A slip clutch in a prosthetic hand presses a bronze sector onto a cone of its shaft. Each time it slips, the sector turns under the spring and could unscrew the nut. A washer between sector and spring has to prevent that.

- The shaft's neck is 9 mm across with two flats 8 mm apart. The washer slides on along it.
- On one side lies the sector's flat hub, 19 mm across.
- On the other stands the outer edge of a disc spring, 18 mm across, with 1,000 N.
- Spring and nut take 3.16 of the 4.45 mm between the hub and the next part.
- The friction on it is about 1 N m.
- 400 a year.

To stop the sector's motion from reaching the nut, the washer must be locked to the shaft, so its hole copies the neck: 9.2 mm across with flats 8.2 mm apart. The 0.2 mm of play lets it slide on and follow the spring.

It is 18 mm across, as large as the spring, whose edge therefore stands over the sector's hub. The 1,000 N passes straight through, and the washer is hardly bent. A thickness of 0.8 mm is enough and leaves about 0.5 mm free at the end of the neck.

The spring's edge and the rubbing hub call for a hard surface. I cut the washer by laser from hard spring-steel strip, which needs no hardening afterwards and no punch.

CAD program (FreeCAD, mm):

```python
"""Clutch washer. It turns with the shaft, so that the slipping sector can't undo the nut."""

import math

import FreeCAD as App
import Part
from FreeCAD import Vector

NUT_THREAD = 9
NECK_FLATS = 8
CLUTCH_WASHER_T, CLUTCH_WASHER_PLAY = 0.8, 0.2
SPRING_D = 18


def neck_section(play, z):
    r = (NUT_THREAD + play) / 2
    y = (NECK_FLATS + play) / 2
    x = math.sqrt(r**2 - y**2)
    a, b = Vector(-x, -y, z), Vector(x, -y, z)
    c, d = Vector(x, y, z), Vector(-x, y, z)
    return Part.Face(Part.Wire([
        Part.LineSegment(a, b).toShape(),
        Part.Arc(b, Vector(r, 0, z), c).toShape(),
        Part.LineSegment(c, d).toShape(),
        Part.Arc(d, Vector(-r, 0, z), a).toShape(),
    ]))


bottom = -CLUTCH_WASHER_T / 2
washer = Part.makeCylinder(SPRING_D / 2, CLUTCH_WASHER_T, Vector(0, 0, bottom))
neck = neck_section(CLUTCH_WASHER_PLAY, bottom).extrude(Vector(0, 0, CLUTCH_WASHER_T))

result = washer.cut(neck)
Part.show(result)
```
